- Seals the screw cap on the filling opening of a 36 litre spray tank.
- Neck: flat end face from 78 mm bore to 94 mm outside.
- Cap: flat floor, reached through a 96 x 3 mm female thread whose crests leave about 92.7 mm.
- Liquid: watery biostimulant with traces of copper and lime. It sloshes against the cap but is under no pressure, as the tank is vented.
- Opened several times a day with dirty hands, in sun and frost.
- 50 a year, plus spares.

Slosh and dirt, not pressure, are what this seal must deal with. A flat ring is easy to wipe and to replace, and it needs no groove in the neck or cap.

EPDM stands water, mild alkali, sun and frost. I cut the ring by laser from 2 mm closed-cell sponge sheet, since so few don't pay for a moulding tool.

The bore is 78 mm, like the neck's, so no lip hangs into the opening for the slosh to pull at. The outside is 95 mm. A ring of 92.4 mm would slip past the cap's thread without being folded, as the crests leave about 92.7 mm, but it would slip out just as easily and could drop into the dirt or the tank whenever the cap comes off. At 95 mm the ring is folded once past the thread and stays in the room behind it, which is 96 mm wide and 5 mm deep: it is 95 - 92.7 = 2.3 mm wider than the way out. Its band, (95 - 78) / 2 = 8.5 mm wide, covers the neck's whole face. Screwed down to 1.6 mm, the rubber is squeezed by a fifth, which takes up small unevenness in both faces. Sponge pushes back with up to about 0.09 MPa, on the neck's 2160 mm2 that is 0.2 kN. With friction of 0.2 on thread and seal, the cap then takes 0.2 kN x 0.2 x (47 + 43) mm = 3.6 N m, which a hand gives easily. Solid rubber of 60 Shore A would take at least ten times as much, so it won't do here.

The part in FreeCAD (millimetres):

```python
"""Filler seal."""

import FreeCAD as App
import Part
from FreeCAD import Vector

FILLER_HOLE = 84
FILLER_THREAD = (96, 3)

CAP_SEAL = (2, 1.6)
SEAL_PLAY = 1  # in the room behind the cap's thread, whose crests keep the ring in the cap
thread = FILLER_THREAD
hole = FILLER_HOLE

seal = Part.makeCylinder((thread[0] - SEAL_PLAY) / 2, CAP_SEAL[0])
seal = seal.cut(Part.makeCylinder((hole - 6) / 2, CAP_SEAL[0] + 2, Vector(0, 0, -1)))

result = seal
Part.show(result)
```
